- Keeps a seated pilot's legs away from propellers that turn beside an open tube frame.
- Datum: x aft from the front post's centre, z up from the floor.
- It lies on the flat outer faces of two 30 mm rails, centred at z 360 and 610, and of 30 mm posts at x 0, 315 and 1,165.
- Cross arms, 30 mm wide, pass out through its plane at x 315 and 1,165, from z 375 to 405. Others pass above z 625.
- Bolt heads of 14 mm stand on the lower rail at x 60 and 545.
- A second panel takes over at x 1,165.
- Blade tips pass 69 mm outside the rails' faces.
- The frame is aluminium; temperature varies by 30 K. Legs may lean on it.
- Four a year.

A leg may knock this sheet, so I choose polycarbonate, which bends rather than splinters. At 2 mm thick it leaves 67 mm to the blades. How far a knee pushes it out needs a test.

It is laser cut, flat, 1,163.5 × 277 mm, and its scorched edges are scraped clean. Notches 40 mm wide, open at the bottom, let it swing down over the cross arms with 5 mm each side. The aft one is shared with the next panel. All corners have a 3 mm radius, so that cracks do not start there.

The sheet grows more than its frame: 582 mm × 30 K × 42 × 10⁻⁶ = 0.73 mm each way from the middle. The 29 holes are therefore 6.5 mm for 4.8 mm rivets, which leaves 0.85 mm. Two 19 mm holes clear the bolt heads, so the bolts bear on the rail and not on plastic.

The model, in build123d:

```python
"""Front panel, drawn flat: x runs aft from the front post's centre, y is the height above the floor, z the thickness."""

from build123d import *

TUBE = 30
FACE = TUBE / 2
RAIL_Z = (360, 610)
ARM_Z = tuple(z + TUBE for z in RAIL_Z)  # the cross arms lie on the rails
DECK_Z = RAIL_Z[0] + FACE
FIRST_ARM_X = 315
ARM_PITCH = 850
ARM_X = tuple(FIRST_ARM_X + k * ARM_PITCH for k in range(3))
TAIL_X = ARM_X[-1] + FACE
FRONT_POST_LENGTH = RAIL_Z[1] - RAIL_Z[0] - TUBE
PANEL_T, PANEL_R, PANEL_SEAM, PANEL_NOTCH, PANEL_DROP = 2, 3, 3, 5, 3
PANEL_HOLE, PANEL_BOLT_HOLE = 6.5, 19  # the sheet grows 0.7 each way from its middle in 30 K
PANEL_Z = (RAIL_Z[0] - FACE, RAIL_Z[1] + FACE - PANEL_DROP)
PANEL_X = ((0, ARM_X[1] - PANEL_SEAM / 2), (ARM_X[1] + PANEL_SEAM / 2, TAIL_X))
RIVET_ROWS = ((35, 122, 10), (1200, 128, 7))  # first x, pitch and count, for the front and the rear panel
RAIL_RIVET_X = [first + pitch * k for first, pitch, count in RIVET_ROWS for k in range(count)]
POST_RIVETS = [(x, z) for x in (-9, 9) for z in (50, 145)]  # from the middle of a post's foot
FRONT_POST_RIVETS = [(9, FRONT_POST_LENGTH * k / 4) for k in (1, 2, 3)]
STRUT_X = (545, 1425)
BRACKET_LENGTH = 70
BRACKET_X = (60, *STRUT_X, TAIL_X - BRACKET_LENGTH / 2)
PANEL_RIVETS = [*((x, z) for x in RAIL_RIVET_X for z in RAIL_Z), *((arm + x, ARM_Z[0] + FACE + z) for arm in ARM_X for x, z in POST_RIVETS),
                *((x, DECK_Z + z) for x, z in FRONT_POST_RIVETS)]


def panel(start, end):
    with BuildPart() as sheet:
        with BuildSketch() as outline:
            with Locations((start, PANEL_Z[0])):
                Rectangle(end - start, PANEL_Z[1] - PANEL_Z[0], align=Align.MIN)
            with Locations(*[(x, ARM_Z[0] + FACE + PANEL_NOTCH) for x in ARM_X]):
                Rectangle(TUBE + 2 * PANEL_NOTCH, 3 * TUBE, align=(Align.CENTER, Align.MAX), mode=Mode.SUBTRACT)
            fillet(outline.vertices(), PANEL_R)
            with Locations(*[p for p in PANEL_RIVETS if start < p[0] < end]):
                Circle(PANEL_HOLE / 2, mode=Mode.SUBTRACT)
            with Locations(*[(x, RAIL_Z[0]) for x in BRACKET_X if start < x < end]):
                Circle(PANEL_BOLT_HOLE / 2, mode=Mode.SUBTRACT)
        extrude(amount=PANEL_T)
    return sheet.part


result = panel(*PANEL_X[0])
```
